Between two belt stages of a robot's tool drive runs a short upright shaft. We need the housing for its bearings, and moving that housing must tension the belt. Quantity: 500 a year.

Datum is the arm's floor on the shaft's axis. The arm has a slot 28.2 mm wide and 18.2 mm deep, which lets a round body shift ±2 mm along the belt. At y = ±21 mm, across the belt, are 4.5 mm slots for screws that can be reached only from below. The two bearings are 10 × 22 × 6 mm. Their outer faces belong at +5 and −14. The nearer belt pulls 314 N at +16.5, above both bearings. The shaft turns up to 1,000 rpm.

The belt pulls above both bearings, so they should stand as far apart as the faces allow: 13 mm between their middles. This belt then loads the upper one with 314 × 27.5 / 13 = 664 N.

I mill the block from 6061. A round boss, 27.9 mm across and 14 mm deep, is guided by the slot's sides, and a 28 × 50 × 5 mm flange lies on the arm's floor. The flange has M4 threads right through at ±21, so screws from below draw it down in any position.

Each bearing has a seat of 21.98 mm, 0.02 tight on its outer ring, bored from its own end. A 19 mm bore between them leaves a shoulder for both outer rings. The boss's wall round the lower bearing is 3 mm.

CAD program (FreeCAD, mm):

```python
"""Idler block."""

import math
import FreeCAD as App
import Part
from FreeCAD import Vector

LEAD_IN = 0.5
BEARING = dict(width=6, seat=21.98)  # 6900 C3, in an N7 seat
BLOCK = dict(boss=28, deep=14, long=50, flange=5, screws=21, shoulder=19)  # slid and clamped from under the arm


def disc(d, z0, z1, x=0, y=0):
    return Part.makeCylinder(d / 2, abs(z1 - z0), Vector(x, y, min(z0, z1)))


def sink(d, wide, z, way):
    """A 90 degree cone from the diameter wide at z down to d; the sign of way points into the metal."""
    return Part.makeCone(wide / 2, d / 2, (wide - d) / 2, Vector(0, 0, z), Vector(0, 0, math.copysign(1, way)))


def seat(body, d, mouth, floor):
    """A fitted bore, H7 unless named otherwise, with its lead-in."""
    return body.cut(disc(d, mouth, floor)).cut(sink(d, d + 2 * LEAD_IN, mouth, floor - mouth))


def rounded(long, wide, r, height):
    box = Part.makeBox(long, wide, height, Vector(-long / 2, -wide / 2, 0))
    corners = [e for e in box.Edges if e.BoundBox.ZLength > height / 2]
    return box.makeFillet(r, corners)


BLOCK_BOLTS = [(0, -BLOCK["screws"]), (0, BLOCK["screws"])]

housing = rounded(BLOCK["boss"], BLOCK["long"], 4, BLOCK["flange"])
housing = housing.fuse(disc(BLOCK["boss"] - 0.1, -BLOCK["deep"], 0)).removeSplitter()
housing = housing.cut(disc(BLOCK["shoulder"], -BLOCK["deep"], BLOCK["flange"]))
housing = seat(housing, BEARING["seat"], BLOCK["flange"], BLOCK["flange"] - BEARING["width"])
housing = seat(housing, BEARING["seat"], -BLOCK["deep"], BEARING["width"] - BLOCK["deep"])
for x, y in BLOCK_BOLTS:
    housing = housing.cut(disc(4, 0, BLOCK["flange"], x, y))

result = housing.removeSplitter()
Part.show(result)
```
